When the key of a tissue processor's right door is turned, this part bolts the door's top into the strip above it. Measured from the lock's axis, a 2 mm thick crank with a 4.3 mm hole carries the lower end round a 20 mm radius, from 14.1 mm below to 14.1 mm above the axis, always 14 to 20 mm to its right; the upper end runs through a 4.6 mm hole in the door's top flange, whose upper face is 390 mm up, and into a 6 mm hole through the 22 mm thick strip, which starts 2.5 mm higher. Both upper holes lie 7 mm in front of the crank's front face and the door's skin 9.5 mm in front of them, the space behind the crank and for 23 mm above the strip is free, the door must swing clear when unlocked, and 400 a year are wanted.

The job is to turn the crank's swing into a straight bolt stroke with as few parts as possible. A 4 mm stainless rod with one bend is link, pivot pin and bolt in one. Bare stainless also keeps paint out of the guide hole.

The rod is 405 mm long above the axis of its bent toe. Unlocked, it ends 0.9 mm above the door's flange and 1.6 mm below the strip, so the door swings free. The crank lifts it 28.3 mm, which takes it right through the 22 mm strip.

The bend has a 6 mm radius on the centreline, so the toe is straight from 1 mm before the crank. The toe's straight part is 14 mm long and stands 11 mm out behind the crank. The rod can move forward only 7.5 mm before it touches the door's skin, so the toe cannot slip out, and it needs no clip or nut.

The part in FreeCAD (millimetres):

```python
"""Upper rod. Its origin is not the lock's axis but the point where the axes of shank and toe would meet; x points to the back and z up.
The places of door and lock below are measured from the floor and the cabinet's middle."""

import FreeCAD as App
import Part
from FreeCAD import Vector
from math import cos, radians, sin


def polar(r, angle, centre=(0, 0)):
    return centre[0] + r * cos(radians(angle)), centre[1] + r * sin(radians(angle))


BASE = 66
DOOR_FOOT = BASE + 3
DOOR_TOP = 1010
LOCK, LOCK_ARM, LOCK_TURN, ROD_D, ROD_BEND, ROD_TOE = (-155, 620), 20, 90, 4, 6, 14
ROD_PINS = [polar(s * LOCK_ARM, LOCK_TURN / 2, LOCK) for s in (-1, 1)]
ROD_LENGTHS = [round(DOOR_TOP + 1 - ROD_PINS[0][1]), round(ROD_PINS[1][1] - DOOR_FOOT + 1)]
length = ROD_LENGTHS[0]

shank = Part.makeCylinder(ROD_D / 2, length - ROD_BEND, Vector(0, 0, ROD_BEND))
toe = Part.makeCylinder(ROD_D / 2, ROD_TOE, Vector(ROD_BEND, 0, 0), Vector(1, 0, 0))

circle = Part.Circle(Vector(0, 0, ROD_BEND), Vector(0, 0, 1), ROD_D / 2)
section = Part.Face(Part.Wire(circle.toShape()))
bend = section.revolve(Vector(ROD_BEND, 0, ROD_BEND), Vector(0, -1, 0), 90)

result = shank.multiFuse([bend, toe]).removeSplitter()
Part.show(result)
```
